A folded steel wall box, 420 wide and 120 deep in 1.5 mm sheet, is open at top and bottom. One plate design has to close either end and let cables in.

- Datum: the box's middle at the wall face, x across, y out from the wall. The inner faces are at x ±208.5 and y 1.5.
- The box's front rims lie at y 118.5 to 120 and reach inward to x ±190. The front must be closed between them, as a seat 20 mm deep for a cover.
- The plate joins the back and both sides permanently.
- Entries: at least ten for M20 or M32 glands and one for M50 or M63. The installer opens them with hand tools. Unused ones stay shut and leave no gap over 12.5 mm.
- Indoors. 4,000 a year.

Each entry has to serve two gland sizes, so I cut a slug within a ring: 20.5 within 32.5 mm, and 50.5 within 63.5. Knock out the slug for the small gland, or the ring as well for the large one. The slits are 1.1 mm wide. Two 1.5 mm ties hold each slug and two 3 mm ties each ring, set at right angles, so the slug gives way before the ring.

Twelve small entries stand in two rows, 27 and 81 mm from the wall, at x ±60, ±115 and ±170. The large one sits in the middle at 54. The pattern is symmetrical across the width, so the same plate turned over fits the other end.

The material is 1.5 mm DC01. A laser cuts concentric slits without tooling and leaves the sheet flat. Four bends make 18 mm laps for spot welds on back and sides, and a 20 mm front rim that fits between the box's rims with 0.2 mm at each end.

The part in CadQuery (millimetres):

```python
"""End plate. Lies as the bottom plate does, its rim toward -y."""

import cadquery as cq

T = 1.5
BEND_R = 1
SEAM = 0.2
W = 420
D = 120
RIM = 20
LAP = 18
KNOCKOUTS = {(50.5, 63.5): [(0, -54)], (20.5, 32.5): [(side * x, y) for y in (-27, -81) for side in (-1, 1) for x in (60, 115, 170)]}
SLIT = 1.1  # under 1 once coated
TIES = ((1.5, 0), (3, 90))  # width and direction of the two ties of a slug, and of a ring


def channel(plane, left, right, left_height, right_height, t=T, radius=BEND_R):
    """The section of a sheet bent to a U that stands on z = 0, by its outer sizes."""
    r = radius + t
    return (
        plane.moveTo(left, left_height)
        .lineTo(left, r)
        .tangentArcPoint((left + r, 0), relative=False)
        .lineTo(right - r, 0)
        .tangentArcPoint((right, r), relative=False)
        .lineTo(right, right_height)
        .lineTo(right - t, right_height)
        .lineTo(right - t, r)
        .tangentArcPoint((right - r, t), relative=False)
        .lineTo(left + r, t)
        .tangentArcPoint((left + t, r), relative=False)
        .lineTo(left + t, left_height)
        .close()
    )


def knockout_slits(d, tie):
    ring = cq.Workplane("XY").circle(d / 2).circle(d / 2 - SLIT).extrude(T)
    return ring.cut(cq.Workplane("XY").box(2 * d, tie, 4 * T))


plate = channel(cq.Workplane("YZ"), -D, -T, RIM, LAP).extrude(W / 2 - 2 * T - BEND_R, both=True)

# its rim fits between those of the body
plate = plate.cut(
    cq.Workplane("XY")
    .pushPoints([(-W / 2, -D), (W / 2, -D)])
    .box(2 * (RIM + SEAM), 2 * (T + BEND_R), RIM, centered=(True, True, False))
)

across = channel(
    cq.Workplane("XZ", origin=(0, -2 * T - BEND_R, 0)), T - W / 2, W / 2 - T, LAP, LAP
).extrude(D - 3 * T - 2 * BEND_R)
plate = plate.union(across)

for sizes, places in KNOCKOUTS.items():
    for d, (tie, angle) in zip(sizes, TIES):
        slits = knockout_slits(d, tie).rotate((0, 0, 0), (0, 0, 1), angle).val()
        plate = plate.cut(
            cq.Workplane("XY").pushPoints(places).eachpoint(lambda loc: slits.moved(loc))
        )

result = plate
```
